Between a servo motor's shaft and its magnets, this part passes on up to 3.5 Nm at speeds up to 6000 rpm and closes the magnetic circuit behind the magnets. The shaft's ground seat measures 15.03 mm, and the magnets are shells of 11.55 mm inner radius that are bonded on in two rows, 33 mm long together, with a ring pressed against each end. It must never creep on the shaft, since the position sensor reads the shaft and not the magnets; 4,000 are needed a year.

A press fit needs no key and keeps the rotor symmetrical. With a 15 mm bore the interference is 0.03 mm, which gives about 120 MPa of contact pressure. Over 32 mm of contact at a friction of 0.1 that holds about 135 Nm, so wide tolerances still leave ample grip over 3.5 Nm.

The same fit puts about 300 MPa of hoop stress at the bore. Plain mild steel would yield, so the core is turned from quenched and tempered 42CrMo4, which also carries the flux.

The outside is 23 mm, leaving 0.05 mm for adhesive under the magnets. The length is 33 mm, the same as both rows. Chamfers of 0.5 mm at the bore lead the core onto its seat.

CAD program (CadQuery, mm):

```python
"""Rotor core."""

import cadquery as cq

LEAD = 0.5  # lead-in chamfers
STACK_L = 33
CORE_BORE = 15
CORE_D = 23

result = (
    cq.Workplane("XY")
    .circle(CORE_D / 2)
    .circle(CORE_BORE / 2)
    .extrude(STACK_L)
    .faces("<Z or >Z")
    .edges()
    .chamfer(LEAD)
)
```
